At each end of a fuel cell stack a thin conductor gathers the current, 27 A at most, and hands it to a 12 AWG lead. We need 20 a year. It lies flat between the last cell and a rubber sheet, both 64 × 96 mm. With x across the 64 and y along the 96, from the middle, insulating sleeves of 4 mm pass at (±13, ±42).

The cells have two gas passages of 5 mm, at (0, 40) and (0, −40); the first must stay open and the second must be closed here. The lead is soldered on beyond the edge at x = 32, where about 20 mm is free. Damp hydrogen and warmth must not spoil the contact over the years.

Current arrives over the whole face, so the part is a full 64 × 96 mm sheet of copper, 0.46 mm thick, with a tab for the lead. Laser cutting makes it in one piece, with no joint between face and tab.

The tab is 14 mm wide and reaches 15 mm past the edge. Its neck has 14 × 0.46 = 6.4 mm², so 27 A gives 4.2 A/mm² over a very short length and wastes only about 0.02 W. A 4 mm hole takes the stripped lead for soldering, clear of the rubber.

Four 4.2 mm holes pass the sleeves. There is one gas hole, at y = 40; solid copper closes the other passage. Bare copper would tarnish and raise the contact resistance, so it gets gold over nickel.

CAD program (build123d, mm):

```python
"""Collector."""

from build123d import *

CELL = (64, 96)
COLLECTOR_T = 0.46
TIE_RODS = (26, 84)
TIE_HOLE = 4.2
MANIFOLD_V = 40
MANIFOLD_D = 5
TAB_AT = (40, 8)  # a collector's solder hole
CUT = Mode.SUBTRACT


def corners(width, height):
    return [(i * width / 2, j * height / 2) for i in (-1, 1) for j in (-1, 1)]


def cell_outline(width=CELL[0], manifolds=(-1, 1)):
    with BuildSketch(mode=Mode.PRIVATE) as cell:
        Rectangle(width, CELL[1])
        with Locations(*corners(*TIE_RODS)):
            Circle(TIE_HOLE / 2, mode=CUT)
        with Locations(*[(0, side * MANIFOLD_V) for side in manifolds]):
            Circle(MANIFOLD_D / 2, mode=CUT)
    return cell.sketch


with BuildPart() as collector:
    with BuildSketch():
        add(cell_outline(manifolds=(1,)))
        with Locations((TAB_AT[0] - 6, TAB_AT[1])):
            SlotOverall(26, 14)
        with Locations(TAB_AT):
            Circle(2, mode=CUT)
    extrude(amount=COLLECTOR_T)

result = collector.part
```
